Under the platform of a flask shaker, a hatch in the chamber floor leads to the belt drive. We need its cover, 400 a year. It must shed splashes and come off for a belt change with the crank housing still in place.

From the hatch's centre and the floor's top: the hatch has a rim, 323 x 273 mm outside and 15 mm high. Flush with its top are four tabs tapped M4, at ±137 and ±100 mm. A 3 litre spill stands about 6 mm deep round the rim. To the left, a pad on the floor begins 166 mm from the centre.

The crank housing comes up through the cover. Its body is 64 mm across and circles at 12.7 mm radius about the hatch's centre; its top flange is 94 mm across, with its underside 43 mm above the floor. A steel collar, 101.6 mm outside with a 1.6 mm wall and 15 mm high, will stand on the cover round it. Expect 60 °C, detergent and 70% ethanol.

The cover is a shallow tray turned upside down, laser-cut and bent from 1.52 mm DC01. The collar can be welded to that, and both are then powder-coated together.

Lips on all four sides hang 8.5 mm down outside the rim, so splashes run off onto the floor. They end 6.5 mm above it, just clear of a 3 litre pool. The gap to the rim is 2.5 mm a side, which makes the cover 331 mm wide and keeps it off the pad at the left. The corners are notched so that the lips fold freely, and the flat top still covers the rim's corners.

The middle hole is 98.4 mm, the same as the collar's bore. The housing's body sweeps a radius of 32 + 12.7 = 44.7 mm, so it runs with 4.5 mm to spare. The 94 mm flange stands 12.7 mm off centre, so the cover does not lift straight off: raise it about 10 mm, shift it 12.7 mm toward the housing, then lift it over the flange. The lips clear the rim after 8.5 mm, and the collar would meet the flange only after 11.4 mm. Four 4.5 mm holes match the tabs.

The model, in CadQuery:

```python
"""Drive cover, the way up it is fitted. Origin: the hatch's centre, on the cover's top face, 16.5 mm above the floor's top."""

import cadquery as cq

SIDES = (-1, 1)
THIN = 1.52
THIN_R = 2
CLEAR = {3: 3.4, 4: 4.5, 5: 5.5, 6: 6.6, 8: 9}
TAB = (30, 40)
TAB_HOLE = 7
HATCH = (320, 270)
COVER_GAP = 2.5
COVER_LIP = 10
COLLAR = (101.6, 1.6, 15)
HATCH_SCREWS = [(s * (HATCH[0] / 2 - TAB[0] + TAB_HOLE), t * 100) for s in SIDES for t in SIDES]


def rounded_block(width, length, height, radius):
    """Block standing on the lip's lower edge, with its two top edges along Y rounded."""
    return (
        cq.Workplane("XY", origin=(0, 0, -COVER_LIP))
        .box(width, length, height, centered=(True, True, False))
        .edges("|Y and >Z")
        .fillet(radius)
    )


def channel(reach, half):
    """Bent sheet with a lip down each side. reach: to the middle of the lip; half: half its length."""
    outside = rounded_block(2 * reach + THIN, 2 * half, COVER_LIP, THIN_R + THIN)
    inside = rounded_block(2 * reach - THIN, 2 * half, COVER_LIP - THIN, THIN_R)
    return outside.cut(inside)


x, y = (size / 2 + 1.5 * THIN + COVER_GAP for size in HATCH)
cover = channel(x, y - THIN_R - THIN).union(
    channel(y, x - THIN_R - THIN).rotate((0, 0, 0), (0, 0, 1), 90)
)
cover = (
    cover.faces(">Z")
    .workplane(origin=(0, 0, 0))
    .hole(COLLAR[0] - 2 * COLLAR[1])
    .pushPoints(HATCH_SCREWS)
    .hole(CLEAR[4])
)

result = cover
```
